This pinion drives a robot carriage along a rack and is the wearing part of its gear motor. Distances run from the shaft's shoulder.

- Shaft end: 20.01 mm diameter, 36 mm long. The shoulder is 25 mm across, with a 1.2 mm fillet at its foot.
- Key: 6 × 6 × 28 mm, centred at 19.5 mm, standing 2.5 mm out of the shaft.
- The shaft has no groove or nut thread for a retainer, only a tapped M4 centre. The pinion must still stay on.
- Rack: DIN 867, module 1.5, 20° pressure angle, straight teeth, 20 mm wide, centred at 26 mm. Its pitch line is 22.5 mm from the shaft axis.
- Torque: 28 N m continuous, 74 N m peak, reversing at every stroke.
- Dusty hall, little grease.
- Fitters replace it on site.
- 3,000 a year, plus spares.

Pitch radius and module give 30 teeth, 48 mm over the tips. At peak the teeth carry 74 / 0.0225 = 3,290 N. With a Lewis factor of 0.36 that is 3,290 / (20 × 1.5 × 0.36) = 305 MPa at the root. Dust wears the flanks too, so I choose 16MnCr5, hobbed and case-hardened.

The teeth cover the rack's 20 mm. Behind them a 34 mm hub runs back to the shoulder, so the bore grips 34 mm of the shaft between the chamfers. That grip is the only thing holding the pinion on. The bore is ground to 19.97 mm, 0.04 mm under the shaft, which also spares the key from the reversing torque. Warming to 150 °C opens it by about 0.03 mm, so a spare still has about 0.01 mm of interference to be pressed over. That leaves about 34 MPa on the bore, and with a friction of 0.12 it takes 34 × π × 20 × 34 × 0.12 = 8,700 N. An M4 screw of class 8.8 pulls only about 4,000 N, so the tapped centre can't draw the pinion home. Nor may the force pass through the gearbox's bearings. The fitters therefore drain the oil, take out the blind cap that covers the shaft's far end, stand that end on an anvil and use a 5 t press, which still moves the pinion if it cools on the way. Then a new cap and the oil go in.

A 1.2 mm chamfer clears the shaft's fillet. The keyway lies under a tooth, where the metal is thickest.

The model, in CadQuery:

```python
"""Rack pinion. z runs along the shaft toward its free end; the shaft's shoulder lies at z = 88."""

import math
import cadquery as cq

BEARING_FIT = 0.01
RACK_PRESS = 0.04  # a 20 P6 bore: this fit alone keeps the rack pinion on its shaft, and it takes the reversing torque off the key
LEAD_IN = 0.5
KEYS = {5: (5, 3, 2.3), 6: (6, 3.5, 2.8), 8: (7, 4, 3.3)}  # DIN 6885: height, depth in the shaft, depth in the hub
PRESSURE_ANGLE = 20
SHAFT_D, SHAFT_END = 20, 124
RACK_MODULE, RACK_TEETH, RACK_FACE, RACK_HUB_D, RACK_BACK = 1.5, 30, 20, 34, 88
RACK_KEY = (6, 28)
END_FILLET = 1.2


def polar(r, degrees):
    return r * math.cos(math.radians(degrees)), r * math.sin(math.radians(degrees))


def chamfered(points):
    """An outline of (r, z) or (r, z, chamfer), with the chamfers worked in."""
    out = []
    for k, (r, z, *size) in enumerate(points):
        for near in (points[k - 1], points[(k + 1) % len(points)]) if size else ():
            share = size[0] / math.dist((r, z), near[:2])
            out.append((r + (near[0] - r) * share, z + (near[1] - z) * share))
        if not size:
            out.append((r, z))
    return out


def hub_keyway(bore, width, z0, z1):
    """A DIN 6885 keyway on the +X side of a bore along Z."""
    return cq.Workplane("XY", origin=(0, 0, z0)).box(bore / 2 + KEYS[width][2], width, z1 - z0, centered=(False, True, False))


def pitch_radius(module, teeth):
    return module * teeth / 2


def tip_radius(module, teeth):
    return pitch_radius(module, teeth) + module


def gap_outline(flank, root, z):
    """A tooth gap from one flank (root to tip, at +y) and the middle of its round root."""
    other = [(x, -y) for x, y in flank]
    return (
        cq.Workplane("XY", origin=(0, 0, z))
        .moveTo(*flank[0])
        .spline(flank[1:], includeCurrent=True)
        .lineTo(flank[-1][0] + 1, flank[-1][1])
        .lineTo(other[-1][0] + 1, other[-1][1])
        .lineTo(*other[-1])
        .spline(other[-2::-1], includeCurrent=True)
        .threePointArc((root, 0), flank[0])
        .close()
    )


def tooth_gaps(module, teeth, z0, z1):
    """The gaps of an involute gear; one of its teeth lies on +X."""
    r = pitch_radius(module, teeth)
    base, root, tip = r * math.cos(math.radians(PRESSURE_ANGLE)), r - module * 1.25, r + module * 1.2
    involute = lambda radius: math.tan(a := math.acos(min(base / radius, 1))) - a
    half = math.pi / 2 / teeth - involute(r)
    start = root + 0.2 * module
    flank = [polar(radius := start + (tip - start) * k / 6, math.degrees(half + involute(radius))) for k in range(7)]
    gap = gap_outline(flank, root, z0 - 1).extrude(z1 - z0 + 2).val()
    return cq.Workplane("XY").polarArray(0, 180 / teeth, 360, teeth).eachpoint(lambda loc: gap.moved(loc))


RACK_TIP, RACK_BORE = tip_radius(RACK_MODULE, RACK_TEETH), SHAFT_D + BEARING_FIT - RACK_PRESS
RACK_PINION = [(RACK_BORE / 2, RACK_BACK, END_FILLET), (RACK_HUB_D / 2, RACK_BACK, LEAD_IN), (RACK_HUB_D / 2, SHAFT_END - RACK_FACE), (RACK_TIP, SHAFT_END - RACK_FACE, 0.8),
               (RACK_TIP, SHAFT_END, 0.8), (RACK_BORE / 2, SHAFT_END, 0.3)]

result = (
    cq.Workplane("XZ")
    .polyline(chamfered(RACK_PINION))
    .close()
    .revolve(360, (0, 0, 0), (0, 1, 0))
    .cut(tooth_gaps(RACK_MODULE, RACK_TEETH, SHAFT_END - RACK_FACE, SHAFT_END))
    .cut(hub_keyway(SHAFT_D, RACK_KEY[0], RACK_BACK, SHAFT_END))
)
```
